Each of a cart's four front wishbones swings 11 degrees either way on a pin held between two steel plates. Measured from the outer face of the front plate, the rear plate's outer face is at 170 mm; both plates are 5 mm thick with 12.2 mm holes. Inside them, right against each plate, the wishbone has a 12 mm plain plastic bush, 15 mm long with its flange, and the flanges pass end thrust to the plates. Each bush loads the pin with up to 760 N. The pin must come out for service without a press, and wet floors splash it. The yearly need is 80.

The plates take the end thrust, so the pin needs only something to keep it from wandering out. Clips do that and come off by hand tool. There is a groove 9 mm in diameter and 1.3 mm wide just outside each plate, for a 1.1 mm clip with 0.4 mm of play.

The pin is C45 bright bar, 179 mm long, which leaves about 3 mm beyond each groove. It is ground to 11.96 mm for a smooth running surface in the bushes, then zinc plated. Chamfers of 1 mm lead it through the plates.

Each bush bears about 10 mm from the middle of its plate. The moment is 760 × 10.3 = 7.8 N m, which gives 47 MPa in the full section. The grooves lie outside the loaded length.

The model, in CadQuery:

```python
"""Arm pin."""

import cadquery as cq

PIN_D = 12
CLIP_GROOVE = 9
CLIP_T = 1.1
BULKHEAD_T = 5
BULKHEAD_Y = (400, 560)


def groove(d, z, width, outside=60):
    return cq.Workplane("XY", origin=(0, 0, z)).circle(outside / 2).circle(d / 2).extrude(width)


ARM_PIN_GRIP, CLIP_PLAY = BULKHEAD_Y[1] - BULKHEAD_Y[0] + 2 * BULKHEAD_T, 0.4


def clip_seats(grip):
    return CLIP_PLAY, -grip - CLIP_PLAY - CLIP_T


def clip_grooves(grip):
    return [(CLIP_GROOVE, z - 0.1, CLIP_T + 0.2) for z in clip_seats(grip)]


grip = ARM_PIN_GRIP

# A pin for a grip below z = 0, which reaches 3 mm beyond each clip.
end = CLIP_PLAY + CLIP_T + 3
pin = (
    cq.Workplane("XY", origin=(0, 0, -grip - end))
    .circle((PIN_D - 0.04) / 2)
    .extrude(grip + 2 * end)
    .faces("<Z or >Z")
    .edges()
    .chamfer(1)
)
for size in clip_grooves(grip):
    pin = pin.cut(groove(*size))

result = pin
```
